Design the housing of a plug-in timer relay, 100,000 a year. Datum: x from its rim, y from the middle, z from the underside. Relays stand side by side on 21 x 27 mm in dusty cabinets, with live electronics inside.

The base's flange, notched 5.3 x 1.1 beside each lug, meets the rim; its 18.8 x 24.8 skirt enters 4.2. The side lugs, 3.7 high at z 13.5, stand 0.5 out and catch at x 1.55. Unplugging pulls 60 N.

A board, 17.7 x 1, ends at x 51, centred on z 22.1. A clear dial, 19.3 across, turns 240° about z 14.5, its rim at x 57.1. It has a 7.6 journal, hooks catching at x 54.5 and a 50° stop lug, 5.8 in radius, reaching x 56 under 0.25 Nm.

Light guides, 2.08 thick, enter at y ±6.3, z 23.7. Three 1.9-high keys, centred on y -4.1, z 3.1, pitch 2.54, slide 1 down. Behind the wall their plates fill x 54.6 to 55.6, up to z 8.4.

Live electronics and the yearly number call for an insulating moulding, here PC-ABS V0. A long core forms the inside with 0.5° draft, 19 x 25 at the mouth. Side slides keep the outside parallel, so the whole 21 x 27 is used.

The lugs reach 0.4 into two windows. Sharing 60 N, they bear 60 / (2 x 0.4 x 3.7) = 20 MPa. Rim tabs in the flange's notches lengthen the strip that holds each lug from 1.5 to 2.0. A notch in the top edge lets a screwdriver lever the case off.

The dial's stop recess spans 290°, which is 240° of travel plus the 50° lug. It is 1.2 deep in a front wall of 1.3, so a collar behind adds 1.1. It is cut off below z 8.7, to clear the keys' plates. Ten scale marks lie under the clear dial.

The keys' window is stepped: 2.3 high through the wall and 3.3 outside, where the heads slide. Ribs with flared mouths guide the board's edges.

The model, in build123d:

```python
"""Case."""

from build123d import *

LENGTH, WIDTH, HEIGHT, WALL, FRONT_WALL, CASE_R = 57, 21, 27, 1, 1.3, 0.5
MID = HEIGHT / 2
INNER_R = 0.9
DRAFT = 0.5
PLAY = 0.1
STEP, STEP_H = 0.5, 5.7
WINDOW_X, WINDOW_L, WINDOW_H = 1.5, 2, 4.2
TAB_L, TAB_H, PRY_L, PRY_W = 0.5, 5, 2.3, 4.6
DIAL_Z, BORE, COLLAR_D, COLLAR_X = 14.5, 7.8, 14, 54.6  # bore and collar
SWEEP, STOP_R, STOP_DEPTH, STOP_ANGLE = 240, 5.8, 1.2, 50  # the dial's end stops bear 0.25 Nm
TICKS, TICK_R = 10, 7.4  # scale under the clear dial
LAMPS, PIPE_D, PIPE_HEAD, PIPE_SUNK = [(-6.3, 23.7), (6.3, 23.7)], 2, 2.6, 0.3  # power and output
RAIL_X, RAIL_Y = 36, 8.3  # grooves for the main board
SWITCH_Y = -4.1
SWITCH_Z = 6.6
SLIDER_PITCH = 2.54
SLIDER_TRAVEL = 1
KEY_Z = 3.1
KEY_H = 1.9
KEY_RECESS = 1
SLIDER_Z = SWITCH_Z + SLIDER_TRAVEL / 2
RIB = 1
BOARD_T = 1
MAIN_Z = 22.6
DIAL_D = 19.3
AHEAD = (Align.MIN, Align.CENTER, Align.CENTER)


def across(x):
    """The plane square to the length; its sketch coordinates are y and z."""
    return Plane.YZ.offset(x)


def facing(x, y=0, z=0):
    """A place whose own z points to the front."""
    return across(x).location * Pos(y, z)


def sector(radius, angle):
    """A slice of a disc, symmetric about +y."""
    with BuildSketch(mode=Mode.PRIVATE) as face:
        with BuildLine():
            rim = CenterArc((0, 0), radius, 90 - angle / 2, angle)
            Polyline(rim @ 1, (0, 0), rim @ 0)
        make_face()
    return face.sketch


inside, groove = LENGTH - FRONT_WALL, MAIN_Z - BOARD_T / 2
with BuildPart() as rails:
    with BuildSketch(across(inside)), Locations((0, groove)):
        with GridLocations(2 * RAIL_Y + 1.6, BOARD_T + 2 * PLAY + RIB, 2, 2):
            Rectangle(1.6, RIB)
    extrude(amount=RAIL_X - inside, taper=DRAFT)
    chamfer([edge for edge in rails.edges().group_by(Axis.X)[0] if abs(edge.center().Z - groove) < BOARD_T], 0.45)
with BuildPart() as case:
    with BuildSketch(across(0)), Locations((0, MID)):
        RectangleRounded(WIDTH, HEIGHT, CASE_R)
    extrude(amount=LENGTH + STEP)
    with BuildSketch(across(LENGTH)):  # leaves the step below the dial
        with Locations((0, STEP_H + MID)):
            Rectangle(WIDTH, HEIGHT)
        with Locations((0, DIAL_Z)):
            Circle(DIAL_D / 2 + 2 * PLAY)
    extrude(amount=STEP, mode=Mode.SUBTRACT)
    fillet(case.edges().group_by(Axis.X)[-1].group_by(Axis.Z)[-1], 0.3)
    with BuildSketch(across(0)), Locations((0, MID)):
        RectangleRounded(WIDTH - 2 * WALL, HEIGHT - 2 * WALL, INNER_R)
    extrude(amount=inside, taper=DRAFT, mode=Mode.SUBTRACT)
    fillet(case.edges(Select.LAST).group_by(Axis.X)[-1], 0.3)
    # Rim tabs, flared snap windows, pry notch
    with BuildSketch(across(0)):
        with Locations((0, MID)):
            RectangleRounded(WIDTH, TAB_H, 0.6)
            Rectangle(WIDTH - 2 * WALL, TAB_H, mode=Mode.SUBTRACT)
    extrude(amount=-TAB_L)
    with BuildSketch(across(WINDOW_X)), Locations((0, MID)):
        Rectangle(WIDTH, WINDOW_H)
        with PolarLocations((WIDTH - WALL) / 2, 2):
            Trapezoid(WINDOW_H + 2 * WALL, WALL, 45, rotation=90)
    extrude(amount=WINDOW_L, mode=Mode.SUBTRACT)
    with Locations((0, 0, HEIGHT)):
        Box(PRY_L, PRY_W, 3 * WALL, align=AHEAD, mode=Mode.SUBTRACT)
    # Board rails with flared mouths, dial collar, lamp seats and the keys' stepped window
    add(rails)
    with BuildSketch(across(inside)):
        with Locations((0, DIAL_Z)):
            Circle(COLLAR_D / 2)
        Rectangle(WIDTH, 2 * (SLIDER_Z + 1.6), mode=Mode.SUBTRACT)
    extrude(amount=COLLAR_X - inside)
    with Locations(facing(LENGTH, 0, DIAL_Z)):
        Hole(BORE / 2, LENGTH - COLLAR_X)
    with Locations(*[facing(LENGTH, y, z) for y, z in LAMPS]):
        CounterBoreHole(PIPE_D / 2, (PIPE_HEAD + PLAY) / 2, PIPE_SUNK, FRONT_WALL)
    for depth, drop in ((FRONT_WALL + STEP, 0), (KEY_RECESS, SLIDER_TRAVEL)):
        with BuildSketch(across(LENGTH + STEP)), Locations((SWITCH_Y, KEY_Z - drop / 2)):
            RectangleRounded(3 * SLIDER_PITCH + 2 * PLAY, KEY_H + drop + 4 * PLAY, 0.2)
        extrude(amount=-depth, mode=Mode.SUBTRACT)
    with BuildSketch(across(LENGTH)), Locations((0, DIAL_Z)):
        add(sector(STOP_R + 2 * PLAY, SWEEP + STOP_ANGLE))
    extrude(amount=-STOP_DEPTH, mode=Mode.SUBTRACT)
    with BuildSketch(across(LENGTH)), Locations((0, DIAL_Z)):
        with PolarLocations(TICK_R, TICKS, 90 - SWEEP / 2, SWEEP, endpoint=True):
            Rectangle(1.8, 0.4)
    extrude(amount=-0.2, mode=Mode.SUBTRACT)

result = case.part
```
